The wiring room in a robot's iron base is open underneath. This plate closes it and anchors the start of the cable loop.

- It lies in a round recess, 476 mm in diameter and 6 mm deep, over an opening of 444 mm.
- A rubber gasket, 0.8 mm thick when squeezed, lies between plate and base.
- Sixteen M5 button-head screws on a 460 mm circle hold it, the first at 11.25° from the x axis. Their heads are 2.75 mm high and must stay inside the recess.
- A cable clamp sits on its inner face, held by two M5 screws from outside at y −137 and −183 mm.
- It must withstand 1 m of water outside, or 10 kPa.
- Make 400 a year.

Depth decides the thickness. Of the 6 mm recess, gasket and screw heads take 0.8 + 2.75 mm, which leaves 2.45 mm. A flat 2 mm sheet fits with 0.45 mm to spare.

It is also strong enough. Even with its edge free to tilt on the rubber, a 222 mm radius under 0.01 MPa sees at most 1.24 × 0.01 × 222² / 2² = 153 MPa. S235 bears that, and the pressure pushes it inward onto the gasket.

The disc is 474 mm in diameter, so it drops into the recess with 1 mm all round. Sixteen screws stand 90 mm apart, close enough for thin sheet to press the gasket evenly. All eighteen 5.5 mm holes are laser cut with the outline, and the sheet is zinc plated.

The clamp's two holes lie inside the gasket's ring. Left dry, they would let water at 10 kPa creep under their screw heads and past the clamp's foot into the wiring room; locker on the threads doesn't close that way. Both screws are therefore fitted with polyurethane sealant under the head and in the 5.5 mm hole, since the 0.45 mm to spare leaves no room for a sealing washer. The sealant stays whole when the plate comes off by its sixteen rim screws, and must be renewed whenever the clamp's own screws are undone.

The part in OpenSCAD (millimetres):

```openscad
// Bottom plate.

$fn = 96;

CLEAR_5 = 5.5;
BOTTOM_D = 474;
BOTTOM_T = 2;
HARNESS_CLAMP_XY = [[-23, 0], [23, 0]];
HARNESS_CLAMP_SEAT = [0, -160];
BOTTOM_HOLES = 16;
BOTTOM_HOLES_R = 230;

function polar(r, angle) = [r * cos(angle), r * sin(angle)];

function evenly(count) = [for (k = [0 : count - 1]) (k + 0.5) * 360 / count];

BOTTOM_XY = [for (a = evenly(BOTTOM_HOLES)) polar(BOTTOM_HOLES_R, a)];

module discs(d, points) {
    for (xy = points)
        translate(xy) circle(d = d);
}

module bottom_blank() {
    difference() {
        circle(d = BOTTOM_D, $fn = 384);
        discs(CLEAR_5, BOTTOM_XY);
        // sealant closes the clamp's two holes when its screws go in
        translate(HARNESS_CLAMP_SEAT) rotate(90) discs(CLEAR_5, HARNESS_CLAMP_XY);
    }
}

linear_extrude(height = BOTTOM_T) bottom_blank();
```
